A storage robot changes direction by moving a frame with four wheels up or down by 17 mm. This piece is one end of that frame. Datum: middle of the width (y) and rail surface (z), frame in mid travel.

- Two stub axles, 15 mm spigots, at y ±240, z 64; 760 N each, 40 mm outside the piece's outer face
- Two tie bars at y ±180, z 39: each a 5 mm dowel between two M6 screws 36 apart
- Lifting pin M12 x 1 at y -8.5, z 44; 1,520 N
- 15 mm shaft at y 75, z 95; bearing unit on two M6 screws, 53 apart upright
- M8 belt idler at y 110, z 64
- M4 cover spacers at y ±240, z 117 and y ±188, z 64
- Sensor: M3 at y -109 and -131, z 18; its leads pass inward above it
- Cable grommet, 22 mm, at y -76, z 51.5
- Ends slide in plastic guides, floors 578.4 apart
- Room: z 9 to 150
- 800 a year

Nearly everything here is a hole at a set place, so a flat plate does the job: 6 mm 6061-T6, laser-cut. Axle seats and dowel holes are then reamed and the threads tapped in one jig, because they set how the wheels stand.

The wheels load the plate mainly in twist. 760 N at 43 mm from the middle of its thickness gives 33 N m, and over the 104 mm of height left beside the holes at the axle that is 3 x 32,700 / (104 x 6²) = 26 MPa. The lifting pin gets four and a half turns of its fine thread, past the relief under its head.

The plate runs from z 12 to 135. The lower edge lies 6 mm below the centres of the sensor's screws, and the upper edge 13.5 mm above the centre of the bearing unit's top screw. A width of 577.4 mm leaves 0.5 mm to each guide's floor. A rounded window of 90 x 44 mm above the sensor lets its leads through.

The model, in FreeCAD:

```python
"""Wheel carrier, drawn lying flat: the brief's y runs along x here, and its z along y."""

import math
import FreeCAD as App
import Part
from FreeCAD import Vector

SIDES = (-1, 1)
PIVOT_CLEAR = 8.2  # idler studs
CLEAR = {2.5: 2.9, 3: 3.4, 4: 4.5, 5: 5.5, 6: 6.6, 8: 9, 10: 10.5}
WHEEL_BEARING = (15, 32, 9)  # 6002
UNIT_BOLTS = 53
DOWEL_PRESS = 4.97
WHEEL_D = 128
AXLE_Z = WHEEL_D / 2
Y_WHEEL = 240
PLATE_T = 6
FLOOR_Z = 12
CARRIER_Y = 288.7
CARRIER_TOP = 135
TIE_Y = 180
TIE_Z = 39
TIE_SCREWS = 36
Y_SHAFT = (75, 95)
Y_IDLER = (110, 64)
SHAFT_EYE = 24  # where a shaft passes a plate
CRANK_R = 17
LINK_PIN_THREAD = 12
LINK_FOOT = (-CRANK_R / 2, 44)  # (y, z): half a crank aside, so that the frame rises as far as it falls
SKIRT_SCREWS = [(s * y, z) for s in (-1, 1) for y, z in ((Y_WHEEL, 117), (Y_WHEEL - 52, AXLE_Z))]
CHARGE_Z = 48
CHARGE_EYE = (-76, CHARGE_Z + 3.5)
CHARGE_EYE_D = 22
SENSOR_SCREWS = 22
Y_SENSOR = (-120, 18)


def ring_of(d, count, start=0, centre=(0, 0)):
    turns = [math.radians(start + 360 * k / count) for k in range(count)]
    return [(centre[0] + d / 2 * math.cos(t), centre[1] + d / 2 * math.sin(t)) for t in turns]


def pair(centre, apart, upright=False):
    return ring_of(apart, 2, 90 * upright, centre)


def circles(points, d):
    return [Part.makeCylinder(d / 2, PLATE_T, Vector(x, y, 0)) for x, y in points]


def box_between(x0, x1, y0, y1, radius):
    box = Part.makeBox(x1 - x0, y1 - y0, PLATE_T, Vector(x0, y0, 0))
    upright = [e for e in box.Edges if e.BoundBox.ZLength > PLATE_T / 2]
    return box.makeFillet(radius, upright)


TIE_END_SCREWS = [spot for s in SIDES for spot in pair((s * TIE_Y, TIE_Z), TIE_SCREWS)]
TIE_DOWELS = [(s * TIE_Y, TIE_Z) for s in SIDES]
CARRIER_WINDOW = (-105, 95, 90, 44)  # the sensor leads pass here

carrier = box_between(-CARRIER_Y, CARRIER_Y, FLOOR_Z, CARRIER_TOP, 4)
y, z, long, high = CARRIER_WINDOW
cuts = [box_between(y - long / 2, y + long / 2, z - high / 2, z + high / 2, 15)]
cuts += circles([(s * Y_WHEEL, AXLE_Z) for s in SIDES], WHEEL_BEARING[0])
cuts += circles([Y_SHAFT], SHAFT_EYE)
cuts += circles([Y_IDLER], PIVOT_CLEAR)
cuts += circles([LINK_FOOT], LINK_PIN_THREAD)
cuts += circles(TIE_DOWELS, DOWEL_PRESS)
cuts += circles([CHARGE_EYE], CHARGE_EYE_D)
cuts += circles(TIE_END_SCREWS, CLEAR[6])
cuts += circles(pair(Y_SHAFT, UNIT_BOLTS, upright=True), 6)
cuts += circles(SKIRT_SCREWS, 4)
cuts += circles(pair(Y_SENSOR, SENSOR_SCREWS), 3)

result = carrier.cut(cuts)
Part.show(result)
```
